This is the load-bearing block of a linear guide carriage; it straddles a 20 x 17.5 rail. Heights are from the bed, widths from the rail's centreline.

- Table: face at 30, width 44, underside at 4.6; four M5 threads, 6 deep, at ±16 across and ±18 along. The sides near the top are a reference.
- Loaded 4 mm balls: centres ±10, heights 10.8 and 17.2, pressing outward at 45°. They return unloaded at ±17.09, heights 9.55 and 18.45.
- End caps, 50.5 apart: M2.5 screws at ±18, height 14, reaching 3 in; 2.85 pegs, 3.5 long, at ±18.5, height 26.8.
- Retainers: one ±10.2 wide up to 20.3; two with feet out to ±12.9, top at 6.5.
- Strip seals: neck ±13 to ±14, up to 6.6; tongue out to ±15.2, between 5.7 and 6.6.

Load: 17.75 kN down, up or sideways at standstill, 4 kN any way in service. Yearly need: 100,000.

The raceways must be hard while the threads stay tough, so I choose 20MnCr5, case hardened at the raceways. A cold-drawn U is sawn, milled, drilled and tapped, broached inside, then hardened and ground. Every hole is made before hardening.

Grooves of 2.08 radius, offset 0.08, give the 45° contact. They fall away 0.03 over the last 6 at each end so that balls load gradually, with a 0.2 lead-in at the mouths.

The return bores are 4.4, which gives a ball 0.2 all round. They leave 3.0 to the raceways and 1.1 to the end screws' threads. Under the table holes only 0.85 remains, so those are drilled 8.5 deep with a flat end; a 140° point would go 0.76 deeper.

Recesses 0.5 deep leave three pads on top, and the sides are relieved below the reference bands, so less is ground. A 1 mm slot in each leg holds the strip's tongue.

The part in CadQuery (millimetres):

```python
"""Carriage body."""

import math
import cadquery as cq

RAIL_W = 20
BREAK = 0.3
HEAD_Z = 14
BALL_D, GROOVE_R, CONTACT = 4, 2.08, 45
ROW_X, ROW_Z = 10, 3.2  # loaded rows, from the middle of the rail's head
TURN_R, TURN_TILT, WAY_D = 3.6, 10, 4.4  # end turns; bore of the unloaded way
CROWN, CROWN_L = 0.03, 6  # the body's raceways fall away 1 in 200 toward both ends, so that the balls take up load gradually
EASE, EASE_L = 0.2, 1  # lead-in at their mouths, level with the inner walls of the ball turns in the end caps
GAP = 0.3  # between the rail and all that passes it
BODY_L, BODY_W, TOP, BOTTOM = 50.5, 44, 30, 4.6
MOUNT_X, MOUNT_Y, MOUNT_D, MOUNT_DEEP = 32, 36, 5, 6
PAD_W, RECESS_W, RECESS_DEEP = 8, 8.4, 0.5
DATUM_H, SIDE_RELIEF, BODY_CHAMFER, ROOT_R = 7, 0.5, 1.2, 0.5
ROOF_Z, STEP_X, STEP_Z = 20.4, 14, 6.6  # room for the retainers and the bottom seals
SLOT_X, SLOT_H, SLOT_R = 15.2, 1, 0.3  # holds a bottom seal's tongue
SCREW_X = 18
SCREW_D = 2.5
SCREW_DEEP = 4.5
PEG_X = 18.5
PEG_Z = 26.8
PEG_D = 3
PEG_DEEP = 4
TAP_LEAD = 1.2  # a bottoming tap runs so far past the table screws' full thread
TAP_DRILL = {MOUNT_D: (4.2, 8.5), SCREW_D: (2.05, 6)}  # diameter and depth
DRILL_POINT = 140
SIDES = (1, -1)
END = BODY_L / 2
LEG_X = RAIL_W / 2 + GAP
GUIDE_X = ROW_X + TURN_R * math.cos(math.radians(TURN_TILT))
RISE = TURN_R * math.sin(math.radians(TURN_TILT))


def corners(x, z):
    """Four places, symmetric about the middle of the rail's head."""
    return [(i * x, HEAD_Z + k * z) for i in SIDES for k in SIDES]


def grooves(way):
    """Groove centres of the rail (1) or the body (-1), set off so that the balls touch at the contact angle."""
    off = way * (GROOVE_R - BALL_D / 2)
    return corners(ROW_X + off * math.cos(math.radians(CONTACT)), ROW_Z + off * math.sin(math.radians(CONTACT)))


RETURNS = corners(2 * GUIDE_X - ROW_X, ROW_Z + 2 * RISE)
SCREWS = [(i * SCREW_X, HEAD_Z) for i in SIDES]
PEGS = [(i * PEG_X, PEG_Z) for i in SIDES]


def flare(r, wider, long):
    """A lead-in at the mouth of a bore or groove that runs along -z."""
    return cq.Solid.makeCone(r - wider, r + wider, 2 * long, pnt=cq.Vector(0, 0, -2 * long))


def bar(width, height, x, z):
    """A bar as long as the body, standing on z."""
    return cq.Workplane("XY", origin=(x, 0, z)).box(width, BODY_L, height, centered=(True, True, False))


def blind_hole(d, deep, drill=None, angle=DRILL_POINT):
    """A drilled hole along -z, with its point; a thread of size d if it has a tap drill."""
    core, core_deep = drill or (d, deep)
    point = core / 2 / math.tan(math.radians(angle / 2))
    profile = [(0, 0), (d / 2, 0), (d / 2, -deep)]
    if drill:
        profile += [(core / 2, -deep), (core / 2, -core_deep)]
    profile.append((0, -core_deep - point))
    return cq.Workplane("XZ").polyline(profile).close().revolve(360, (0, 0, 0), (0, 1, 0)).val()


body = bar(BODY_W, TOP - BOTTOM, 0, BOTTOM)
for side in SIDES:  # reliefs under the datum bands
    relief_x = side * (BODY_W / 2 - SIDE_RELIEF + PAD_W / 2)
    body = body.cut(bar(PAD_W, TOP, relief_x, -DATUM_H).edges("|Y").fillet(ROOT_R))
body = body.edges("|Y and (>Z or <Z)").chamfer(BODY_CHAMFER)
for side in SIDES:  # recesses between the pads
    recess_x = side * (PAD_W + RECESS_W) / 2
    body = body.cut(bar(RECESS_W, PAD_W, recess_x, TOP - RECESS_DEEP).edges("|Y").fillet(ROOT_R))
body = (
    body.cut(bar(2 * LEG_X, ROOF_Z, 0, 0).edges("|Y").fillet(ROOT_R))
    .cut(bar(2 * STEP_X, STEP_Z, 0, 0))
    .cut(bar(2 * SLOT_X, SLOT_H, 0, STEP_Z - SLOT_H).edges("|Y").fillet(SLOT_R))
)

ways = (
    cq.Workplane("XZ", origin=(0, END, 0))
    .pushPoints(grooves(-1))
    .circle(GROOVE_R)
    .pushPoints(RETURNS)
    .circle(WAY_D / 2)
    .extrude(BODY_L)
)
body = body.cut(ways)

mount = blind_hole(MOUNT_D, MOUNT_DEEP + TAP_LEAD, TAP_DRILL[MOUNT_D], 180)  # flat, over a return bore
body = body.cut(
    cq.Workplane("XY", origin=(0, 0, TOP)).rarray(MOUNT_X, MOUNT_Y, 2, 2).eachpoint(mount, True)
)

for side in SIDES:
    end = cq.Plane(origin=(0, -side * END, 0), xDir=(side, 0, 0), normal=(0, -side, 0))
    for places, tool in (
        (SCREWS, blind_hole(SCREW_D, SCREW_DEEP, TAP_DRILL[SCREW_D])),
        (PEGS, blind_hole(PEG_D, PEG_DEEP)),
        (RETURNS, flare(WAY_D / 2, BREAK, BREAK)),
        (grooves(-1), flare(GROOVE_R, CROWN, CROWN_L)),
        (grooves(-1), flare(GROOVE_R, EASE, EASE_L)),
    ):
        body = body.cut(cq.Workplane(end).pushPoints(places).eachpoint(tool, True))

result = body
```
